A spraying drone's electronics sit in a plastic tub under a lift-off canopy. This part keeps mist and wash water out between tub, deck and canopy. Heights are from the arm plane, in mm.

- Canopy outline at height 24, right half, mirrored in x: (40, -169), (53, -151.8), (125.8, -109.8), (140, -64), (158, -35), (158, 35), (140, 64), (125.8, 109.8), (53, 151.8).
- Canopy: inner face 2.5 inside that outline, opening downward at 4 degrees, its upright corners rounded at 10. It comes off upward, often.
- Tub: rim at 22.5, 3 wide, its outside 4 inside the outline and leaning in at 1.5 degrees downward, its upright corners rounded at 6.
- Deck: 2 thick, phenolic laminate, underside at 24, bolted down for good on the arm clamps, which set its height. At the nose its bolts stand 29 inside the middle of the rim.
- Six arm seals, 52 across, centred at height 0 every 60 degrees from x, take over outside the tub wall, 153.4 from the centre.
- Outdoors, with farm chemicals. 3,000 a year.

There are two joints here: a fixed one under the deck and a sliding one at the canopy. One EPDM moulding with a sponge strip on top serves both, as EPDM stands weather and water-based sprays.

The flange covers the 3 mm rim. It is 0.6 mm thick and carries a strip of soft closed-cell EPDM sponge, 3 mm wide and 1.5 thick, which the deck, resting on the arm clamps, presses to 0.9. The strip is glued on with cyanoacrylate, its ends butted at the rear; the program draws the moulding alone. A flange of solid EPDM, 1.9 mm thick and pressed to 1.5, would fail at the nose: at 3.5 MPa, squeezed by 21% on 3 mm, it would push up with 2.2 N per mm of rim and bend the deck (8 GPa) by 2.2 x 29³ / (3 x 8000 x 0.667) = 3.4 mm, so the deck would lift and less than 0.1 mm of squeeze would be left. Pressed to 0.9 mm, sponge that resists with 0.05 MPa pushes up with only 0.15 N per mm, which bends the deck at the nose by 3.4 x 0.15 / 2.2 = 0.2 mm, so about 0.4 mm of squeeze is left there.

A 1.2 mm apron hangs 10 mm down outside the tub, which also keeps the ring in place. Over its last 6 mm it flares into a fin whose edge reaches 0.6 mm past the canopy's inner face. The canopy bends the fin in. A thick lip squeezed solid would make the canopy hard to lift, and would suffer more from moulding scatter. So that the flange doesn't do this either, the outside of flange and apron is rounded at 10 mm like the canopy, and the flange clears it by 0.3 mm. Rounded at 6 mm like the tub, the flange would reach 0.1 mm into the canopy at the two nose corners. The larger radius leaves the apron 0.9 mm thick there.

At the six arms the apron is cut away on a 25.5 mm radius for the arm seals. The flange runs on behind the cuts, so the deck joint stays unbroken. It is 2.4 mm wide there; the sponge overhangs it by 0.6 mm and gives way to the arm seals.

The part in CadQuery (millimetres):

```python
"""Canopy seal. Its flange lies between rim and deck; its apron flares into a thin fin, which the canopy bends in."""

from math import cos, radians, sin, tan
import cadquery as cq


def polar(r, angle, across=0):
    """The point r out at that angle, and so far to the left of that line."""
    c, s = cos(radians(angle)), sin(radians(angle))
    return (r * c - across * s, r * s + across * c)


def slope(angle):
    return tan(radians(angle))


def both_sides(right):
    """An outline from its right half, which runs from front to rear."""
    return [*right, *[(-x, y) for x, y in reversed(right)]]


ARM_ANGLES = range(0, 360, 60)
FACET = 158  # the flats that the arms come through
PLAN = both_sides([(40, -169), polar(FACET, -60, -30), polar(FACET, -60, 54), (140, -64), (FACET, -35),
                   (FACET, 35), (140, 64), polar(FACET, 60, -54), polar(FACET, 60, 30)])
CANOPY_WALL = 2.5
CANOPY_DRAFT = 4
CANOPY_CORNER = 10
NOTCH_R = 25.5
DECK_Z = 24
SEAL_T, SEAL_APRON, SEAL_FLANGE = 1.5, 10, 0.6  # the gap under the deck, the apron's length, the flange's thickness; a soft sponge strip, 3 x 1.5, is glued on the flange and fills the gap
SEAL_FIN, SEAL_FLARE, SEAL_LIP = 1.2, 6, 0.6  # the apron ends in a fin: its thickness, its length, and how far the canopy bends it
TUB_INSET = CANOPY_WALL + SEAL_T
TUB_RIM = DECK_Z - SEAL_T
TUB_WALL = 3
TUB_DRAFT = 1.5


def normals(outline):
    """The outward normal of each side of an anticlockwise outline."""
    return [cq.Vector(b[1] - a[1], a[0] - b[0]).normalized() for a, b in zip(outline, [*outline[1:], outline[0]])]


def inset(outline, by):
    """The outline with every side moved in."""
    ways = normals(outline)
    shifts = [(a + b) * (by / (1 + a.dot(b))) for a, b in zip([ways[-1], *ways], ways)]
    return [(u - s.x, v - s.y) for (u, v), s in zip(outline, shifts)]


def sketch(outline, r):
    """An outline with corners of radius r."""
    return cq.Sketch().polygon([*outline, outline[0]]).vertices().fillet(r).reset()


def tub_outline(z, deeper=0):
    return inset(PLAN, TUB_INSET + deeper + (TUB_RIM - z) * slope(TUB_DRAFT))


def canopy_outline(z, deeper=0):
    return inset(PLAN, deeper + (z - DECK_Z) * slope(CANOPY_DRAFT))


ROOT_WALL = FACET - TUB_INSET - TUB_RIM * slope(TUB_DRAFT)  # the tub's outside, on the arm's axis

top, foot = TUB_RIM + SEAL_FLANGE, TUB_RIM - SEAL_APRON
knee, tip = foot + SEAL_FLARE, CANOPY_WALL - SEAL_LIP


def skirt(grow, end, corner):
    """The apron's solid shape up to end, grown outward from the tub."""
    levels = [(canopy_outline(foot, tip + SEAL_FIN - grow), foot, CANOPY_CORNER),
              (tub_outline(knee, -grow), knee, corner),
              (tub_outline(end, -grow), end, corner)]
    sections = [sketch(outline, r).moved(cq.Location((0, 0, z))) for outline, z, r in levels]
    return cq.Workplane("XY").placeSketch(*sections).loft(ruled=True)


# rounded like the canopy outside, like the tub inside
seal = skirt(SEAL_FIN, top, CANOPY_CORNER).cut(skirt(0, TUB_RIM, 6))

opening = (
    cq.Workplane("XY", origin=(0, 0, foot))
    .placeSketch(sketch(tub_outline(TUB_RIM, TUB_WALL), 6))
    .extrude(top - foot)
)
seal = seal.cut(opening)

notch = cq.Workplane("YZ", origin=(ROOT_WALL, 0, 0)).circle(NOTCH_R).extrude(8)
for a in ARM_ANGLES:  # the arm seals take over here
    seal = seal.cut(notch.rotate((0, 0, 0), (0, 0, 1), a))

result = seal
```
